This part turns an HSK-E40 holder (DIN 69893-5) at up to 30,000 rpm and 12.15 N·m, takes 800 N sideways at the tool face, and houses a clamp that holds with about 7.9 kN over a million tool changes. Measured rearward from the tool face, it carries an M45 × 1.5 nut at 14 to 34 mm, 45 mm bearings to 88 mm (inner-ring land 55 mm), a shrunk rotor of 40 mm bore at 122 to 298 mm, 35 mm bearings at 338 to 374 mm and M35 × 1.5 nuts to 398 mm; the front bearings arrive over the nose, the rest from the rear. Inside are gripper fingers with 20.8 mm shanks and 24.6 mm heels that hook at 41 mm, a 20 mm spring seated at 70 mm, a 16 mm sliding collar that stops at 85 mm, a 12.15 mm drawbar, and 25 mm disc springs from 240 mm; 600 a year.

Holder, gripper and bearings all locate on this one piece, so its seats must be hard and run true. I use 20MnCr5, turned and drilled from both ends, case-hardened, ground and balanced. The case resists wear in the taper and gripper groove, and the core stays tough.

- **Outside:** diameters fall both ways from a 54 mm shoulder. The front bearings pass over the 40 mm face and 43 mm snout; the rotor and rear bearings slide on from behind. The shoulder stays under the bearing's 55 mm land and also stops the rotor.
- **Rotor seat:** 40.04 mm, 0.04 mm tight. Behind it a 3 mm cone down to 39.6 mm leads the warm rotor on.
- **Inside:** the bore steps from 21 to 16 to 12.5 mm, which gives the spring its seat and the collar its stop. It then opens to 25.4 mm for the discs. This leaves 3.65 mm of wall at the rear thread relief.
- **Tail:** two flats, 30 mm apart, hold the shaft while the nuts are tightened.

The part in FreeCAD (millimetres):

```python
"""Shaft."""

import FreeCAD as App
import Part
from FreeCAD import Vector

M35 = 35
M45 = 45
EDGE = 0.3
RELIEF_W = 3
RELIEF = 2.3
ROOT_R = 0.6
SEAT = 0.01
SHRINK = 0.04
FRONT_BORE, FRONT_WIDTH = 45, 16
REAR_BORE, REAR_WIDTH = 35, 14
FRONT_AT, FRONT_SPACER_L, REAR_AT, REAR_SPACER_L = 34, 22, 338, 8
SHOULDER_AT = FRONT_AT + 2 * FRONT_WIDTH + FRONT_SPACER_L
REAR_NUT_AT = REAR_AT + 2 * REAR_WIDTH + REAR_SPACER_L
FRONT_NUT_AT = 14
FACE_D, FACE_L, SNOUT_D, TAPER, SOCKET_L, TAPER_L = 40, 4, 43, 1 / 9.98, 21, 18
MOUTH_D = 30 + 4 * TAPER
SHOULDER_D, ROTOR_BORE, SHAFT_END_D, SHAFT_END_AT, SHAFT_L = 54, 40, 32, 398, 404
GRIPPER_BORE, SEAL_BORE, DRAWBAR_BORE, STACK_BORE = 21, 16, 12.5, 25.4
CORE_AT = 140
CORE_L = 140
END_RING_L = 8
BALANCE_L = 10
ROTOR_AT = CORE_AT - END_RING_L - BALANCE_L
ROTOR_END_AT = CORE_AT + CORE_L + END_RING_L + BALANCE_L
HEEL_AT = 41
HEEL_GROOVE_D = 24.7
HEEL_GROOVE_L = 9.7
SPRING_SEAT_AT = 70
STOP_AT = 85
STACK_AT = 240
FRONT_THREAD_END = FRONT_AT - 1 - RELIEF_W
REAR_THREAD_AT = REAR_NUT_AT - 1 + RELIEF_W
FLAT_REACH = 15

AXIS = Vector(0, 0, 1)


def turned(outside, bore):
    """Revolves a section and chamfers its square edges.
    A step is (diameter, end[, chamfer]); two diameters: a cone."""
    sides = []
    for steps in (outside, bore):
        z, side = 0, {}
        for d, end, *size in steps:
            for diameter, level in zip(d if isinstance(d, tuple) else (d, d), (z, end)):
                side[diameter / 2, level] = size[0] if size else EDGE
            z = end
        sides.append(list(side.items()))
    corners = sides[0] + sides[1][::-1]
    points = [Vector(r, 0, z) for (r, z), _ in corners]
    section = []
    for k, (_, size) in enumerate(corners):
        before = (points[k] - points[k - 1]).normalize()
        after = (points[(k + 1) % len(points)] - points[k]).normalize()
        if size and before.cross(after).y < -0.99:
            section += [points[k] - before * size, points[k] + after * size]
        else:
            section.append(points[k])
    face = Part.Face(Part.makePolygon(section + [section[0]]))
    return face.revolve(Vector(0, 0, 0), AXIS, 360)


def circular_edge(shape, d, z):
    """The circular edge of this diameter at z."""
    return next(e for e in shape.Edges
                if isinstance(e.Curve, Part.Circle)
                and abs(e.Curve.Radius - d / 2) < 1e-3
                and abs(e.Curve.Center.z - z) < 1e-3)


shaft = turned(
    [(FACE_D, FACE_L), (SNOUT_D, FRONT_NUT_AT),
     (M45, FRONT_THREAD_END, 0.9), (M45 - RELIEF, FRONT_THREAD_END + RELIEF_W),
     (FRONT_BORE + SEAT, SHOULDER_AT), (SHOULDER_D, ROTOR_AT), (ROTOR_BORE + SHRINK, ROTOR_END_AT, 0),
     ((ROTOR_BORE + SHRINK, ROTOR_BORE - 0.4), ROTOR_END_AT + 3),
     (ROTOR_BORE - 0.4, REAR_AT), (REAR_BORE + SEAT, REAR_THREAD_AT - RELIEF_W),
     (M35 - RELIEF, REAR_THREAD_AT), (M35, SHAFT_END_AT, 0.9), (SHAFT_END_D, SHAFT_L)],
    [((MOUTH_D, MOUTH_D - TAPER_L * TAPER), TAPER_L, 0), (29.5, SOCKET_L),
     (GRIPPER_BORE, HEEL_AT, 0.5), (HEEL_GROOVE_D, HEEL_AT + HEEL_GROOVE_L),
     (GRIPPER_BORE, SPRING_SEAT_AT, 0), (SEAL_BORE, STOP_AT, 0.7), (DRAWBAR_BORE, STACK_AT, 0),
     (STACK_BORE, SHAFT_L)])

roots = [circular_edge(shaft, d, z) for d, z in ((FRONT_BORE + SEAT, SHOULDER_AT),
                                                 (ROTOR_BORE + SHRINK, ROTOR_AT),
                                                 (REAR_BORE + SEAT, REAR_AT))]
shaft = shaft.makeFillet(ROOT_R, roots)

flat = Part.makeBox(FLAT_REACH, 3 * FLAT_REACH, SHAFT_L - SHAFT_END_AT,
                    Vector(FLAT_REACH, -1.5 * FLAT_REACH, SHAFT_END_AT))
shaft = shaft.cut([flat, flat.rotated(Vector(0, 0, 0), AXIS, 180)])

result = shaft.removeSplitter()
Part.show(result)
```
